Five small motors in a cleaning robot, for wheels, brushes and roller, all start their gear trains with this part.

- Shaft: 2 mm in diameter, with a flat 0.7 mm from the axis that runs from 1.7 to 6 mm off the motor's face. A fixed boss, 6.4 mm across, stands 1.5 mm high round it. The case's floor, 1.6 mm thick, lies on the motor's face, with a 6.5 mm hole for the boss.
- It drives a plastic wheel of 36 teeth, module 0.5, 20° pressure angle, profile shift −0.3, on an axis 12 mm away. The wheel's teeth lie 1.9 to 4.1 mm from the motor's face.
- Reduction: 3:1.
- Up to 7,700 rpm. The worst torque is 19 mN m, at a jammed roller. The wheel drives reverse often.
- Greased, in a closed case, warmed by the motor.
- It must stay on the shaft for the robot's life.
- 150,000 a year.

Ratio and centre distance give 12 teeth of module 0.5. Cut plainly, so few teeth would be undercut at the root. A profile shift of +0.3 avoids that and matches the wheel's −0.3.

The flat decides the material. At 19 N mm, half of its 1.4 mm width does the work, with about 28 MPa at the edge. Warm plastic would creep there and work loose as the drive reverses. Free-cutting brass holds, and runs well against plastic teeth.

Blanks are turned and drilled from bar, the flatted bore is broached to 2.04 mm, and the teeth are hobbed from that bore so they run true to the shaft.

The part is 4 mm long, nearly twice the wheel's face, to use the length of the flat. It starts 0.2 mm above the motor's boss, but only 0.1 mm above the case's floor, which its teeth, 7.3 mm across the tips, overlap. Small brushed motors commonly have more end play than that, and the teeth would scrape the floor. So the pinion must be set 0.2 mm further out than drawn, 1.9 to 5.9 mm off the motor's face. That leaves 0.3 mm above the floor, and the pinion still lies wholly on the flat and spans the wheel's teeth. The motors must be ordered with end play below that 0.3 mm. The flat drives, and retaining compound keeps the pinion from creeping off.

The model, in CadQuery:

```python
"""Pinion. z = 0 is its end next to the motor, 1.7 mm off the motor's face; z runs away from the motor."""

import math
import cadquery as cq

PRESSURE_ANGLE, BACKLASH = 20, 0.08
PINION = (0.5, 12, 0.3)
PINION_L = 4
PINION_BORE = 2.04
PINION_FLAT = 0.72


def polar(r, angle):
    return r * math.cos(math.radians(angle)), r * math.sin(math.radians(angle))


def segment(radius, flat):
    """What lies of a circle about the origin below x = flat."""
    y = math.sqrt(radius**2 - flat**2)
    return cq.Workplane("XY").moveTo(flat, y).threePointArc((-radius, 0), (flat, -y)).close()


def toothed(module, teeth, shift):
    pitch, pressure = module * teeth / 2, math.radians(PRESSURE_ANGLE)
    base, tip, root = pitch * math.cos(pressure), pitch + module * (1 + shift), pitch - module * (1.25 - shift)
    involute = lambda angle: math.tan(angle) - angle
    thickness = module * (math.pi / 2 + 2 * shift * math.tan(pressure)) - BACKLASH
    half = lambda r: math.degrees(thickness / (2 * pitch) + involute(pressure) - involute(math.acos(min(base / r, 1))))
    flank = lambda middle, side: [polar(r, middle + side * half(r)) for r in (root, pitch + module * shift, tip)]
    shape = cq.Workplane("XY").moveTo(*flank(0, -1)[0])
    for k in range(teeth):
        rising, falling, following = flank(360 * k / teeth, -1), flank(360 * k / teeth, 1), flank(360 * (k + 1) / teeth, -1)
        shape = (
            shape.threePointArc(rising[1], rising[2])
            .lineTo(*falling[2])
            .threePointArc(falling[1], falling[0])
            .lineTo(*following[0])
        )
    return shape.close()


pinion = toothed(*PINION).extrude(PINION_L)
pinion = pinion.cut(segment(PINION_BORE / 2, PINION_FLAT).extrude(PINION_L))

result = pinion
```
